This is the outer body of a turret punch tool, sliding in an oily 110 mm bore; 1,000 a year. Heights run from its lower mouth. At -90° the turret key needs a keyway 10 mm wide and 2 mm deep from the bore wall, open below; lifters take a flange 133.5 mm across, from 72 to 84 mm. Inside slides an 88.97 mm holder whose 9.96 mm key reaches radius 48.5, enters from above at 0, -90 or -225°, and brings its square end down to 33.75 mm. The mouth takes a ring 103.97 mm across up to 28 mm and 92.97 mm up to 33.5, latched by 12.1 mm buttons (height 19.5; 40 and 220°) and stopped by 5.02 mm pins (height 16; -22.5 and 157.5°). On top turns a ring with a 106.8 mm spigot, 8 mm deep, grooved to 101.8 mm over its upper 6 mm; it must not lift out. Springs press down with 6.05 kN.

The guide must slide outside and guide inside, so I turn it from O1 tube, mill and drill it, harden it, and grind it to 109.96 mm outside and 89 mm in the bore. The mouth is ground too, to 104 and 93 mm: its ring has only 0.03 mm of play there, less than hardening can move the steel. The 6.05 kN passes to the mouth ring at the shoulder 28 mm up, at about 4 MPa, so the 3 mm wall below it is not loaded by the springs.

The three key slots are 10 mm wide with round ends. At 33.75 mm the key's square corners would strike such an end, so a 13 mm undercut to radius 49 clears them. Above, 11 mm wide entries let the key pass the flange.

Two M5 screws, radial in the flange, reach into the top ring's groove: it can turn but not lift out. The button holes are 12.5 mm, 0.2 mm clear all round, and dished to 18 mm for a fingertip. The lowest 7 mm tapers by 0.4 mm a side to find the turret bore.

CAD program (OpenSCAD, mm):

```openscad
// Guide.

$fn = 96;

FIT = 0.04;
EDGE = 0.5;
TURRET_BORE = 110;  // D station
GUIDE_D = TURRET_BORE - FIT;
GUIDE_H = 84;
GUIDE_BORE = 89;
FLANGE_D = 133.5;
FLANGE_T = 12;
LEAD_IN = 0.4;
LEAD_H = 7;
NEST_D = 104;  // room for the stripper ring
NEST_H = 28;
SKIRT_D = 93;  // room for its skirt
SKIRT_TOP = 34;
SOCKET_D = 107;  // room for the support ring
SOCKET_H = 8.5;
SLOT_W = 10;
SLOT_LOW = 37;
SLOT_HIGH = 66;
SLOT_ANGLES = [0, -90, -225];
TURRET_KEY_AT = SLOT_ANGLES[1];  // this slot runs out at the mouth as the keyway for the turret's key
TURRET_KEY_R = 53;
KEY_ROOM_D = 13;  // undercut that clears the key's corners at the slot's round end
KEY_ROOM_R = 49;
ENTRY_W = 11;  // lets the key pass the flange
ENTRY_R = 51.5;
ENTRY_CORNER = 3;
GUIDE_SCREW = 5;
GUIDE_SCREW_L = 10;
GUIDE_SCREW_ANGLES = [0, 180];
NOTCH_D = 10;
NOTCH_R = 61.5;
NOTCH_Z = 80.7;
BUTTON_D = 12.5;
BUTTON_Z = 19.5;
BUTTON_ANGLES = [40, 220];
DISH_D = 18;
DISH_ANGLE = 120;
RETAINER_D = 5;
RETAINER_Z = 16;
RETAINER_ANGLES = [-22.5, 157.5];
RETAINER_L = 5.5;
BUTTON_H = 5.9;

under = GUIDE_H - FLANGE_T;
foot = GUIDE_D - 2 * LEAD_IN;
seat = GUIDE_H - SOCKET_H;
eps = 0.01;

// Points of an arc of radius EDGE about [r, z].
function arc(r, z, start, end, steps = 3) =
    [for (i = [0:steps])
        let (a = start + (end - start) * i / steps)
        [r + EDGE * cos(a), z + EDGE * sin(a)]];

// A place at radius r whose z points away from the tool's axis.
module radial(angle, r, z) {
    rotate([0, 0, angle]) translate([r, 0, z]) rotate([0, 90, 0]) children();
}

// A round-ended slot along x, from centre to centre.
module slot(start, end, width) {
    hull()
        for (x = [start, end])
            translate([x, 0]) circle(d = width);
}

// A hole down along -z.
module hole(d, depth) {
    translate([0, 0, -depth]) cylinder(d = d, h = depth + eps);
}

module countersink(d, angle) {
    depth = d / 2 / tan(angle / 2);
    translate([0, 0, -depth])
        cylinder(r1 = 0, r2 = (depth + eps) * tan(angle / 2), h = depth + eps);
}

module body() {
    rotate_extrude($fn = 120)
        polygon(concat(
            [[NEST_D / 2 + EDGE, 0], [foot / 2, 0], [GUIDE_D / 2, LEAD_H]],
            arc(GUIDE_D / 2 + EDGE, under - EDGE, 180, 90),
            [[FLANGE_D / 2 - EDGE, under], [FLANGE_D / 2, under + EDGE],
             [FLANGE_D / 2, GUIDE_H - EDGE], [FLANGE_D / 2 - EDGE, GUIDE_H],
             [SOCKET_D / 2 + EDGE, GUIDE_H], [SOCKET_D / 2, GUIDE_H - EDGE]],
            arc(SOCKET_D / 2 - EDGE, seat + EDGE, 0, -90),
            [[GUIDE_BORE / 2 + EDGE, seat], [GUIDE_BORE / 2, seat - EDGE],
             [GUIDE_BORE / 2, SKIRT_TOP + EDGE], [GUIDE_BORE / 2 + EDGE, SKIRT_TOP]],
            arc(SKIRT_D / 2 - EDGE, SKIRT_TOP - EDGE, 90, 0),
            [[SKIRT_D / 2, NEST_H + EDGE], [SKIRT_D / 2 + EDGE, NEST_H]],
            arc(NEST_D / 2 - EDGE, NEST_H - EDGE, 90, 0),
            [[NEST_D / 2, EDGE]]
        ));
}

module cuts() {
    for (a = SLOT_ANGLES) {
        radial(a, 0, 0)
            linear_extrude(GUIDE_D) slot(-SLOT_LOW, -SLOT_HIGH, SLOT_W);
        radial(a, 0, SLOT_LOW)
            cylinder(d = KEY_ROOM_D, h = KEY_ROOM_R);
        rotate([0, 0, a]) translate([0, -ENTRY_W / 2, SLOT_HIGH])
            linear_extrude(GUIDE_H)
                offset(r = ENTRY_CORNER) offset(delta = -ENTRY_CORNER)
                    square([ENTRY_R, ENTRY_W]);
    }

    radial(TURRET_KEY_AT, TURRET_KEY_R, 0)
        linear_extrude(SLOT_W) slot(SLOT_W, -SLOT_LOW, SLOT_W);

    for (a = GUIDE_SCREW_ANGLES)
        radial(a, NOTCH_R, NOTCH_Z) {
            cylinder(d = NOTCH_D, h = FLANGE_T);
            hole(GUIDE_SCREW, GUIDE_SCREW_L);
        }

    for (a = BUTTON_ANGLES)
        radial(a, GUIDE_D / 2, BUTTON_Z) {
            hole(BUTTON_D, BUTTON_H);
            countersink(DISH_D, DISH_ANGLE);
        }

    for (a = RETAINER_ANGLES)
        radial(a, GUIDE_D / 2, RETAINER_Z)
            hole(RETAINER_D, RETAINER_L);
}

difference() {
    body();
    cuts();
}
```
